Five hydraulic cylinders on one machine, four in its legs and one on its boom, are pinned at both ends. One end fitting should serve all ten places, which makes 600 a year.

Datum is the flat steel face that the fitting sits on; the cylinder's pin lies 50 mm from it, square to the cylinder. The cylinder's eye is 52 mm across and 13 mm wide, with a spherical bearing 16 mm wide for a 20 mm pin, and tilts up to 2° to take up misalignment. The boom cylinder pushes and pulls with 31 kN, the leg cylinders with at most 26 kN.

In the legs the fitting lies inside a tube with 84 mm clear width, across which the pin lies, and 164 mm clear height. Tools to fix it come only from behind the mounting face. Damp and some grit get in.

At 600 a year from one drawing, bright square bar is the cheapest start: 50 mm S355, sawn to 72 mm, with four sides that need no machining.

The 20 mm pin hole is reamed through the solid bar first, and only then is the slot milled from both sides, so the two cheeks' holes line up. The slot is 18 mm wide, 1 mm more than the bearing on each side. Its rounded floor is 33 mm from the pin in the middle and 30 mm at the eye's edges. A slot 3 mm shallower would clear the eye's 26 mm radius only while the eye stands in the middle of the slot. Slid 1 mm aside on the pin and tilted 2°, the eye has an edge 8.4 mm off the middle that reaches 25.8 mm from the pin, where the shallower floor would be only 24.2 mm away and foul it by 1.5 mm. So the slot goes down to 17 mm from the mounting face, which leaves 0.4 mm between the eye's edge and the nearest point of the rounded floor, and 17 mm of base for the M12 threads. The cheeks are 16 mm thick: 31 kN / (2 x 16 x 20) = 48 MPa under the pin.

Since only the back can be reached, two M12 threads, 26 mm apart, run through the base, which is 17 mm thick. Each takes 15.5 kN when the cylinder pulls. Zinc plating keeps the damp off.

CAD program (build123d, mm):

```python
"""Ram fork."""

from build123d import *

RAM_PIN = 20
RAM_FORK, RAM_FORK_L, RAM_FORK_BASE, RAM_FORK_SLOT, RAM_PIN_AT, RAM_SCREWS = 50, 72, 17, 18, 50, [(0, -13), (0, 13)]


def drill(plane, points, d, depth=None):
    """Holes square to the plane: right through, or so deep."""
    with Locations(plane), Locations(*points):
        Hole(d / 2, depth)


def block(x, y, z, mode=Mode.ADD):
    """A block between pairs of coordinates."""
    with Locations((sum(x) / 2, sum(y) / 2, sum(z) / 2)):
        Box(abs(x[1] - x[0]), abs(y[1] - y[0]), abs(z[1] - z[0]), mode=mode)


def span(half):
    return -half, half


with BuildPart() as fork:
    block((0, RAM_FORK_L), span(RAM_FORK / 2), span(RAM_FORK / 2))
    with BuildSketch():
        with Locations((RAM_FORK_L, 0)):
            SlotOverall(2 * (RAM_FORK_L - RAM_FORK_BASE), RAM_FORK_SLOT)  # its floor clears the eye even when that is slid aside and tilted
    extrude(amount=RAM_FORK / 2, both=True, mode=Mode.SUBTRACT)
    drill(Plane.XZ, [(RAM_PIN_AT, 0)], RAM_PIN)
    drill(Plane.YZ, RAM_SCREWS, 12, RAM_FORK_BASE + 5)

result = fork.part
```
